- Job: the back of an exoskeleton's harness. It lies between the wearer's padding and a metal back frame, and joins hip belt and corset into one piece that can be taken off for washing.
- Datum: the middle of the back at hip-axis height; x across, z up.
- Metal spacers, 10 mm across, stand out of the frame and pass through the part. They are at x = −64, 0 and 64, z = 34; and at x = ±50, z = 82, 171 and 354.
- Bars on these spacers take the loads of belt, corset and shoulder straps; the lowest bar, at z = 34, also holds the slings that run between the legs and catch the wearer in a fall. A fall must not pull on the part's holes.
- The hip belt is sewn on from z = 8 to 108, the corset from 115 to 205.
- The frame's top bar ends at z = 362 and must be covered, as must the hard edges below the belt.
- Handle grips, 28 mm thick, stand at x = ±189 from z = 190 up; keep clear of them.
- 30 a year.

The bars and spacers carry the wearer, so this panel only locates, joins and covers. One flat layer of 2 mm cloth does that; it is cut from sheet with its holes and needs no shaping.

It is about 300 mm wide at the hip belt and still some 284 at the corset, which gives both long seams. Above the corset it narrows to 160 mm at the top, so the shoulder blades and arms stay free. It runs up to z = 392, 30 mm over the frame's top bar, and down to z = −72, where it tapers to 100 mm. The outline stays about 32 mm clear of the grips. Corners are rounded by 20 to 40 mm, so they do not curl or catch.

Nine holes of 10 mm fit the spacers. The screws tighten on metal, and the cloth is only held in place between frame and bars. With the bars off, the harness lifts away whole.

CAD program (CadQuery, mm):

```python
"""Vest panel, drawn lying flat: y here is the brief's z, up the back, and z runs through the cloth toward the frame."""

import cadquery as cq

HANDLE_BAR_Z = (160, 182)
STRAP_BAR_Z = 354
VEST_T = 2
BELT_Z = 58
SLING_X = 32
VEST_BAR_HOLES = (-50, 50)
SLING_BAR_HOLES = (-2 * SLING_X, 0, 2 * SLING_X)
SPACER_D = 10


def grid(xs, ys):
    return [(x, y) for x in xs for y in ys]


VEST_BAR_Z = {"sling": BELT_Z - 24, "belt": BELT_Z + 24, "corset": sum(HANDLE_BAR_Z) / 2, "strap": STRAP_BAR_Z}
VEST_SCREWS = {bar: grid(SLING_BAR_HOLES if bar == "sling" else VEST_BAR_HOLES, (z,)) for bar, z in VEST_BAR_Z.items()}

# right-hand corners (x, y, radius)
half = [(50, -72, 30), (150, 8, 30), (142, 215, 40), (96, 285, 40), (80, 392, 20)]


def about_y(half):
    return half + [(-p[0], *p[1:]) for p in half[::-1]]


p = cq.Workplane("XY").polyline([(x, y) for x, y, r in about_y(half)]).close().extrude(VEST_T)

for x, y, r in half:
    p = (
        p.edges("|Z")
        .filter(lambda e: abs(abs(e.Center().x) - x) < 0.01 and abs(e.Center().y - y) < 0.01)
        .fillet(r)
    )

p = (
    p.faces(">Z")
    .workplane(origin=(0, 0, 0))
    .pushPoints(sum(VEST_SCREWS.values(), []))
    .hole(SPACER_D)
)

result = p
```
